An outer tine for the jaws of a model-excavator grapple. Each grapple has two, one on each jaw, so 4,000 are needed a year.

Measure from the upper of two fixing screws, x toward the tine's back and y up.
- Two M3 screws, at (0, 0) and (0, -39.7), come in through the inner face and must hold in this tine. They end 7.3 mm beyond that face and must not stick out.
- Round each screw, a 7.45 mm steel or aluminium end reaches 1.5 mm into the inner face. It has to take the side load, so that the screws only clamp.
- The tip lies at about (-28, -78) and takes up to 54 N. The edge toward -x grips logs and stones and mustn't let them roll.
- Above the upper screw, a plate's edge passes at 8.6 mm.
- Other tines leave 11 mm for the thickness.
- Keep it light. It works in wet gravel.

Teeth and a curved blade, 4,000 times a year, call for die casting; A380 aluminium keeps the weight down.

I settle the thickness at the screws. The 7.5 mm counterbore is 1.5 mm deep, the M3 thread needs about two diameters, and the outer face has a 1 mm recess. Together they make 8.5 mm, and the screws end about 0.2 mm below the recess floor.

The tip load is small: at the lower screw it gives at most 54 x 47 = 2.5 N m on a section 15 mm deep, about 9 MPa. The counterbore there takes 54 x 83 / 39.7 = 113 N.

The top is rounded at 7.5 mm, which clears the plate by 1.1 mm. The recess stays inside a 2 mm rim and stops short of the chisel tip. Four ribs, each cut into four teeth, stand on the gripping edge; their 20 degree flanks let a single slide withdraw. The paint is masked from the threads and counterbores.

CAD program (build123d, mm):

```python
"""Tapped tine."""

import functools
import math
from build123d import *

LEAD_IN = 0.3           # chamfer at the mouth of a bore
M3 = 3
PILOT_D = 7.5           # counterbores round the two screws, bare of paint: they fit over the 7.45 mm ends, and take the side load
PILOT_DEPTH = 1.5
TINE_T = 8.5
TINE_R = 7.5
TIE_PITCH = 39.7
TIES = [(0, 0), (0, -TIE_PITCH)]
SHANK_LEAN = 4.5
BACK = [(6.2, -17), (7.4, -39), (0.3, -62), (-15.1, -76.1)]     # an arc through three points, and one that follows on
GRIP = [(-8.8, -16.2), (-8, -44), (-20.2, -71.1)]                             # one arc
KNEE_R = 6
TIP_BACK = [(-14.4, -75.5), (-20.3, -77.4), (-27.8, -78.3)]
TIP_GRIP = [(-18.6, -70.7), (-22.7, -74.8)]
TIP_R, TIP_STEP = 0.5, 0.25
RIM, RECESS_DEPTH, RECESS_END = 2, 1, 2.5
RIB_LEVELS = [-6.5, -25.8, -46.4, -64.8]
RIB_H, RIB_TOP, RIB_FOOT = 1.8, 1.6, 4.4
RIB_TAPER = 20          # a side
TOOTH_PITCH, TOOTH_W, NOTCH_DEPTH, NOTCH_FLOOR = 2.25, 0.9, 1.1, 0.7
DRAFT = 1.5
RECESS_DRAFT = 15
EDGE_R = 0.4
BLEND_R = 1             # in the recess's two corners near the tip
TINE_PARTING = 0.7      # from the tine's flat face


def polar(centre, radius, angle):
    return Vector(centre) + Vector(radius, 0).rotate(Axis.Z, angle)


def heading(a, b):
    return math.degrees(math.atan2(Vector(b).Y - Vector(a).Y, Vector(b).X - Vector(a).X))


def nearest(vertices, *points):
    return [vertices.sort_by_distance(Vector(p))[0] for p in points]


def faces_at(part, *heights):
    return [f for f in part.faces().filter_by(Plane.XY) if any(abs(f.center().Z - z) < 1e-4 for z in heights)]


def drafted(outline, low, parting, high, edge=EDGE_R, draft=DRAFT):
    """A cast slab that is widest at the die's parting, with rounded edges."""
    with BuildPart() as slab:
        section = Pos(Z=parting) * outline.face()
        for depth, way in ((high - parting, 1), (parting - low, -1)):
            prism = Solid.extrude(section, (0, 0, way * depth))
            add(prism.draft(prism.faces().filter_by(Plane.XY, reverse=True), Plane((0, 0, parting), z_dir=(0, 0, way)), draft))
        if edge:
            fillet([e for f in faces_at(slab.part, low, high) for e in f.edges()], edge)
    return slab.part


SHANK_BACK, SHANK_GRIP = polar((0, 0), TINE_R, -SHANK_LEAN), polar((0, 0), TINE_R, 180 - SHANK_LEAN)


def blade_line():
    """Back and gripping edge, which all five tines share."""
    with BuildLine() as blade:
        Line(SHANK_BACK, BACK[0])
        belly = ThreePointArc(*BACK[:3])
        TangentArc(*BACK[2:], tangent=belly % 1)
        Line(BACK[-1], GRIP[-1])
        ThreePointArc(*GRIP[::-1])
        Line(GRIP[0], SHANK_GRIP)
    return blade.line


@functools.cache
def outer_tine_outline():
    with BuildSketch() as outline:
        with BuildLine():
            add(blade_line())
            ThreePointArc(SHANK_GRIP, (0, TINE_R), SHANK_BACK)
        make_face()
        fillet(nearest(outline.vertices(), BACK[0], GRIP[0]), KNEE_R)
    return outline.sketch


def tip_outline():
    with BuildSketch() as outline:
        with BuildLine():
            ThreePointArc(*TIP_BACK)
            ThreePointArc(TIP_BACK[-1], *TIP_GRIP[::-1])
            Line(TIP_GRIP[0], TIP_BACK[0])
        make_face()
        fillet(nearest(outline.vertices(), TIP_BACK[-1]), TIP_R)
    return outline.sketch


def rib_places():
    """Each rib stands square on the gripping edge; its x points out of the tine."""
    places = []
    for level in RIB_LEVELS:
        edge = Edge.make_line(SHANK_GRIP, GRIP[0]) if level > GRIP[0][1] else Edge.make_three_point_arc(*GRIP)
        foot = edge.find_intersection_points(Axis((0, level, 0), (1, 0, 0)))[0]
        places.append(Pos(foot) * Rot(Z=heading((0, 0), edge.tangent_at(foot)) - 90))
    return places


RIB_W = 3 * TOOTH_PITCH + TOOTH_W


@functools.cache
def toothed_rib():
    """Its flanks lean in, so that one slide of the die leaves all four ribs."""
    lean, mouth = math.tan(math.radians(RIB_TAPER)), (TOOTH_PITCH - TOOTH_W) / 2
    root = (NOTCH_DEPTH / 2, RIB_TOP / 2 + lean * (RIB_H - NOTCH_DEPTH / 2))
    with BuildPart() as rib:
        with BuildSketch(Plane.XY.offset(TINE_T / 2)):
            with BuildLine():
                Polyline((RIB_H, 0), (RIB_H, RIB_TOP / 2), root)
                TangentArc(root, (-0.2, RIB_FOOT / 2), tangent=(-1, lean))
                Polyline((-0.2, RIB_FOOT / 2), (-1, RIB_FOOT / 2), (-1, 0))
                mirror(about=Plane.XZ)
            make_face()
        extrude(amount=RIB_W / 2, both=True)
        with BuildSketch(Plane.XZ):
            with Locations([(RIB_H, TINE_T / 2 + k * TOOTH_PITCH) for k in (-1, 0, 1)]):
                Polygon((0, mouth), (-NOTCH_DEPTH, NOTCH_FLOOR / 2), (-NOTCH_DEPTH, -NOTCH_FLOOR / 2), (0, -mouth), align=None)
        extrude(amount=RIB_FOOT, both=True, mode=Mode.SUBTRACT)
    return rib.part


def tine(outline):
    """Body, chisel tip and four toothed ribs; the flat face lies on z = 0."""
    with BuildPart() as body:
        add(drafted(outline, 0, TINE_PARTING, TINE_T))
        add(drafted(tip_outline(), TIP_STEP, TINE_PARTING, TINE_T - TIP_STEP, edge=0))
        with Locations(rib_places()):
            add(toothed_rib())
    return body.part


@functools.cache
def outer_tine_casting():
    with BuildSketch() as recess:
        add(outer_tine_outline())
        offset(amount=-RIM, kind=Kind.INTERSECTION)
        with Locations(Pos(*BACK[-1]) * Rot(Z=heading(GRIP[-1], BACK[-1]))):
            Rectangle(20, 2 * RECESS_END, mode=Mode.SUBTRACT)
        fillet(recess.vertices().sort_by(Axis.Y)[:2], BLEND_R)
    with BuildPart() as casting:
        add(tine(outer_tine_outline()))
        floor = Pos(Z=TINE_T) * recess.face()
        extrude(floor if floor.normal_at().Z < 0 else -floor, RECESS_DEPTH, taper=RECESS_DRAFT, mode=Mode.SUBTRACT)
        fillet(faces_at(casting.part, TINE_T - RECESS_DEPTH)[0].edges(), EDGE_R)
    return casting.part


def pilots(hole):
    """The two counterbores in a tine's face on z = 0, with lead-ins at their mouths and at the screw holes, to be taken away."""
    r, floor = PILOT_D / 2, PILOT_DEPTH
    with BuildPart() as bore:
        with BuildSketch(Plane.XZ):
            Polygon((0, 0), (r + LEAD_IN, 0), (r, LEAD_IN), (r, floor), (hole / 2 + LEAD_IN, floor), (0, floor + hole / 2 + LEAD_IN), align=None)
        revolve(axis=Axis.Z)
    with BuildPart() as bores:
        with Locations(TIES):
            add(bore.part)
    return bores.part


with BuildPart() as part:
    add(outer_tine_casting())
    add(pilots(M3), mode=Mode.SUBTRACT)
    with Locations(TIES):
        Hole(M3 / 2)
    mirror(about=Plane.XY, mode=Mode.REPLACE)

result = part.part
```
